In a welding robot's forearm drive, this part takes the turn of a toothed-belt pulley to the wave generator of a hollow reducer, at up to 2,500 rpm and 3 N m, while a fixed tube of 53.9 mm runs through its middle from end to end. Measured rearward from the generator's face (76 mm across, with a 61 mm pilot recess 2.5 mm deep and six M3 threads on a 69 mm circle), the pulley with its 62 mm bore occupies 104 to 124.2, its M4 set screw stands at 107.75, and a thin bearing of 60 mm bore sits from 128 to 138. The belt pulls sideways with about 160 N. We make 1,200 arms a year, and the drive is enclosed.

Everything here is decided by the room between the fixed tube and the bearing. A straight 55.5 mm bore gives 0.8 mm of air round the tube. The wall is then 3.2 mm along the body and 2.25 mm under the bearing. Strength is no issue: 3 N m on the body's 515,000 mm⁴ gives 3,000×31/515,000 = 0.2 MPa.

I turn it from C45 tube, which wastes less than bar. A 5 mm flange takes the six M3 screws, and a 2 mm spigot of 60.98 mm centres it in the generator, so the screws need not.

The body is 61.96 mm, a sliding fit for the pulley. A flat 5 mm long under the set screw keeps its burr from jamming the bore. The bearing seat is ground to 60.008 mm for a light press, and the step at 128 mm locates the inner ring.

The model, in OpenSCAD:

```openscad
// Roll shaft.

$fn = 96;

eps = 0.01;
LEAD = 0.5;  // lead-in chamfer
PLAY = 0.04;  // off the diameter of a spigot or shaft that slips in
LIGHT_PRESS = 0.008;
CLEARANCE = 3.4;  // M3

FLAT = 0.5;  // depth of the flat under a set screw

GEAR_OUTPUT = 42;
GEAR_INPUT_D = 76;
PULLEY_HUB = 7.5;

BARREL_FRONT = -190;
BARREL_REAR = -18;
ROLL_REDUCER_X = BARREL_FRONT - 2;  // its flange is on the forearm
ROLL_MOTOR_X = -52;
ROLL_BEARING = [60, 78, 10];
GUIDE_D = 54;

ROLL_INPUT_END = GEAR_OUTPUT + 4;
ROLL_SHAFT_FLANGE = 5;
ROLL_SHAFT_D = 62;
ROLL_PILOT = 61;
ROLL_PILOT_LENGTH = 2;
ROLL_SHAFT_X = ROLL_REDUCER_X + ROLL_INPUT_END;
ROLL_PULLEY_X = ROLL_MOTOR_X + 10;
ROLL_SHOULDER = BARREL_REAR - ROLL_SHAFT_X;
ROLL_SEAT_R = (ROLL_BEARING[0] + LIGHT_PRESS) / 2;
ROLL_BODY_R = (ROLL_SHAFT_D - PLAY) / 2;
ROLL_PILOT_R = (ROLL_PILOT - PLAY / 2) / 2;
ROLL_BORE_R = GUIDE_D / 2 + 0.75;
ROLL_FLANGE_R = GEAR_INPUT_D / 2;
ROLL_SHAFT_END = ROLL_SHOULDER + ROLL_BEARING[2];

// half section (radius, z)
ROLL_SHAFT = [
    [ROLL_BORE_R + LEAD, -ROLL_PILOT_LENGTH],
    [ROLL_PILOT_R - LEAD, -ROLL_PILOT_LENGTH],
    [ROLL_PILOT_R, LEAD - ROLL_PILOT_LENGTH],
    [ROLL_PILOT_R, 0],
    [ROLL_FLANGE_R - LEAD, 0],
    [ROLL_FLANGE_R, LEAD],
    [ROLL_FLANGE_R, ROLL_SHAFT_FLANGE - LEAD],
    [ROLL_FLANGE_R - LEAD, ROLL_SHAFT_FLANGE],
    [ROLL_BODY_R, ROLL_SHAFT_FLANGE],
    [ROLL_BODY_R, ROLL_SHOULDER - 0.3],
    [ROLL_BODY_R - 0.3, ROLL_SHOULDER],
    [ROLL_SEAT_R, ROLL_SHOULDER],
    [ROLL_SEAT_R, ROLL_SHAFT_END - LEAD],
    [ROLL_SEAT_R - LEAD, ROLL_SHAFT_END],
    [ROLL_BORE_R + LEAD, ROLL_SHAFT_END],
    [ROLL_BORE_R, ROLL_SHAFT_END - LEAD],
    [ROLL_BORE_R, LEAD - ROLL_PILOT_LENGTH]
];

SCREW_CIRCLE_D = 69;
SCREW_COUNT = 6;

// holes for M3
module screw_holes() {
    for (k = [0 : SCREW_COUNT - 1])
        rotate([0, 0, 360 * k / SCREW_COUNT])
            translate([SCREW_CIRCLE_D / 2, 0, -eps])
                cylinder(d = CLEARANCE, h = ROLL_SHAFT_FLANGE + 0.5 + eps);
}

// flat for the set screw
module screw_flat(d, z) {
    translate([d / 2 - FLAT, -12, z - 2.5])
        cube([1, 24, 5]);
}

difference() {
    rotate_extrude($fn = 360)
        polygon(ROLL_SHAFT);
    screw_holes();
    screw_flat(ROLL_SHAFT_D, ROLL_PULLEY_X + PULLEY_HUB / 2 - ROLL_SHAFT_X);
}
```
